At the rear of a robot, a sprung holder with charging contacts needs a fixed support that leaves rearward with it for service. Take x right, y forward, z up from the floor, origin midway between the drive wheels. The base plate's top is at z = 29, with captive M5 nuts at (±66, −212). Two shoulder screws with M6 ends carry the holder; their shoulders end at y = −199, at x = ±41, z = 114. The holder is 110 mm wide. Its back moves between y = −229 and −225, from z = 72 to 156.

The support also carries a microswitch with M3 screws at (16.9, −206.4) and (39.1, −216.7), seated at z = 132. Two floor sensors look down at (±42, −232), each with M4 screws 14 mm to either side. Under each, the base plate has a slot, 40 mm along x and 12 mm wide. One contact lead passes forward at z = 146, above the switch's seat; the others pass near the middle, below it. The rear shell's inside is at y = −247 as far as x = ±50, and from there curves forward at a radius of 187 mm. In a hard docking the holder's two 13 mm bushes, round the shoulder screws, bottom on the support and push it forward with 364 N. It is used indoors; 300 a year.

Foot, upright face and switch shelf make a C that opens to the rear, so one folded sheet does it. It is laser cut from 3 mm mild steel, folded, tapped M3 for the switch and zinc plated. Four M4 clinch nuts for the floor sensors are then pressed into the foot's 5.4 mm holes from below. They stand 2 mm down in the base plate's slots, so the bracket is lifted before it is drawn out.

Docking sets the thickness. The push acts 82 mm above the foot, on a web 104 mm wide: 364 × 82/(104 × 3²/6) = 191 MPa at the lower bend. S235 bears that, but with little to spare, so a hard docking is to be tested.

The foot widens to 152 mm so that its two screws stand beside the holder and can be reached from above. It runs back to y = −242, 5 mm short of the shell (3.6 mm at the foot's corners, where the shell curves), and takes the floor sensors over 12 mm windows, so they leave with the bracket. The shelf ends at y = −222.5, 2.5 mm clear of the holder at full retreat.

An opening of 56 x 46 mm in the web passes the lower leads between the shoulder screws.

The model, in build123d:

```python
"""Contact bracket. A C of sheet that opens to the rear."""

import math
from build123d import *

LENGTH = 500
CORNER = 190
CORNER_Y = LENGTH / 2 - CORNER
CONTACT_PROUD = 9
CONTACT_Z = 114
CONTACT_DEPTH = 20
HOLDER_T = 10
HOLDER_Y = -LENGTH / 2 - CONTACT_PROUD + CONTACT_DEPTH
PIN_X = 41
PIN_L = 40
CONTACT_BRACKET_Y, CONTACT_BRACKET_W, CONTACT_BRACKET_TOP = HOLDER_Y + PIN_L, 104, 132
CONTACT_FOOT_X, CONTACT_FOOT_W = 66, 152  # the foot's screws stand beside the holder
CARRIER_R = 160
SWITCH_DEPTH = 16
SWITCH_T = 10.3
SWITCH_HOLES = (22.2, 10.3)
LEVER_AT = (-12, -1.5)
LEVER_L = 40
LEVER_TIP = 2.5
LEVER_TRAVEL = 7
BUMPER_SWITCH_X, BUMPER_PRESSED, DOCK_PRESSED = 20, 5, 1.5  # the holder trips its switch after 1.5 mm of travel
CASTER_H = 95
THICK = 3
BASE_Z = 25
BASE_T = 4
FOOT_L, FOOT_HOLE = 23, 13
CASTER_DECK_T = 5
BASE_TOP = BASE_Z + BASE_T
CASTER_DECK_TOP = CASTER_H + CASTER_DECK_T
CLIFF_AT = ((205, 108), (42, 229))
CLIFF_HOLE = 14
CLIFF_WINDOW = 12
REAR_CLIFF_AT, CONTACT_TOE_Y = (42, -232), -242  # the two floor sensors stand on the foot, and leave with it
CLEAR = {3: 3.4, 4: 4.5, 5: 5.5, 6: 6.6, 10: 10.5}
CLINCH = {3: (4.2, 6.3, 1.5), 4: (5.4, 7.9, 2), 5: (6.4, 8.7, 2), 6: (8.7, 11, 4)}  # shank and hole, body, height
UP = (0, 0, 1)
CUT = Mode.SUBTRACT


def pair(x, y):
    return [(x, y), (-x, y)]


def quad(x, y, about=(0, 0)):
    return [(about[0] + i * x, about[1] + j * y) for i, j in ((1, 1), (-1, 1), (-1, -1), (1, -1))]


def seen_from(place, points):
    """Points of a piece, in the plan of the robot."""
    return [tuple((place * Pos(*p)).position)[:2] for p in points]


def holes(points, d, plane=Plane.XY):
    with BuildSketch(plane) as sketch:
        with Locations(*points):
            Circle(d / 2)
    return sketch.sketch


def folded(plane, points, t):
    """A sheet folded along the middle line through points; the inside radius is one thickness."""
    line = [Vector(p) for p in points]
    normals = [Vector(UP).cross(b - a).normalized() * t / 2 for a, b in zip(line, line[1:])]
    shifts = [normals[0], *((a + b) / (1 + a.dot(b) / a.dot(a)) for a, b in zip(normals, normals[1:])), normals[-1]]
    with BuildSketch(plane) as sketch:
        with BuildLine():
            Polyline(*(p + s for p, s in zip(line, shifts)), *(p - s for p, s in zip(line[::-1], shifts[::-1])), close=True)
        make_face()
        for k in range(1, len(line) - 1):
            inward = shifts[k] * math.copysign(1, normals[k - 1].cross(normals[k]).Z)
            for corner, radius in ((line[k] + inward, t), (line[k] - inward, 2 * t)):
                fillet(sketch.vertices().sort_by_distance(corner)[0], radius)
    return sketch.sketch


CLIFFS = [p for at in CLIFF_AT for p in pair(*at)]
REAR_CLIFFS = pair(*REAR_CLIFF_AT)
CLIFF_SCREWS, REAR_CLIFF_SCREWS = ([(x + k * CLIFF_HOLE, y) for x, y in sensors for k in (1, -1)] for sensors in (CLIFFS, REAR_CLIFFS))
CONTACT_FEET = pair(CONTACT_FOOT_X, CONTACT_BRACKET_Y - FOOT_HOLE)
LEVER_FREE = LEVER_TIP + LEVER_TRAVEL - LEVER_AT[1]
BUMPER_SWITCH_Y = CORNER_Y + CARRIER_R + LEVER_FREE - BUMPER_PRESSED
DOCK_SWITCH_Y = HOLDER_Y + HOLDER_T + LEVER_FREE - DOCK_PRESSED
SWITCHES = [Location((x, y, shelf + SWITCH_T / 2), (0, turn, 0)) for x, y, shelf, turn in (
    (BUMPER_SWITCH_X, BUMPER_SWITCH_Y, CASTER_DECK_TOP, 0), (-BUMPER_SWITCH_X, BUMPER_SWITCH_Y, CASTER_DECK_TOP, 180), (LEVER_AT[0] + LEVER_L, DOCK_SWITCH_Y, CONTACT_BRACKET_TOP, 180))]
SWITCH_SCREWS = quad(SWITCH_HOLES[0] / 2, SWITCH_HOLES[1] / 2, (0, SWITCH_DEPTH / 2))[::2]
DOCK_SWITCH_HOLES = seen_from(SWITCHES[2], SWITCH_SCREWS)

web, foot, shelf = CONTACT_BRACKET_Y + THICK / 2, BASE_TOP + THICK / 2, CONTACT_BRACKET_TOP - THICK / 2
toe = CONTACT_BRACKET_Y - FOOT_L
with BuildPart() as part:
    extrude(folded(Plane.YZ, [(toe, foot), (web, foot), (web, shelf), (DOCK_SWITCH_Y - 3, shelf)], THICK), CONTACT_BRACKET_W / 2, both=True)
    with BuildSketch(Plane.XY.offset(BASE_TOP)):
        with Locations((0, CONTACT_TOE_Y)):
            RectangleRounded(CONTACT_FOOT_W, CONTACT_BRACKET_Y - 1.5 * THICK - CONTACT_TOE_Y, 4, align=(Align.CENTER, Align.MIN))
        add(holes(CONTACT_FEET, CLEAR[5]), mode=CUT)
        add(holes(REAR_CLIFFS, CLIFF_WINDOW), mode=CUT)
        add(holes(REAR_CLIFF_SCREWS, CLINCH[4][0]), mode=CUT)
    extrude(amount=THICK)
    extrude(holes(DOCK_SWITCH_HOLES, 3, Plane.XY.offset(CONTACT_BRACKET_TOP)), -THICK, mode=CUT)
    with BuildSketch(Plane.XZ.offset(-CONTACT_BRACKET_Y)):
        add(holes(pair(PIN_X, CONTACT_Z), 6.2))
        with Locations((0, CONTACT_Z - 18)):  # the leads pass here
            RectangleRounded(56, 46, 8)
    extrude(amount=-THICK, mode=CUT)

result = part.part
```
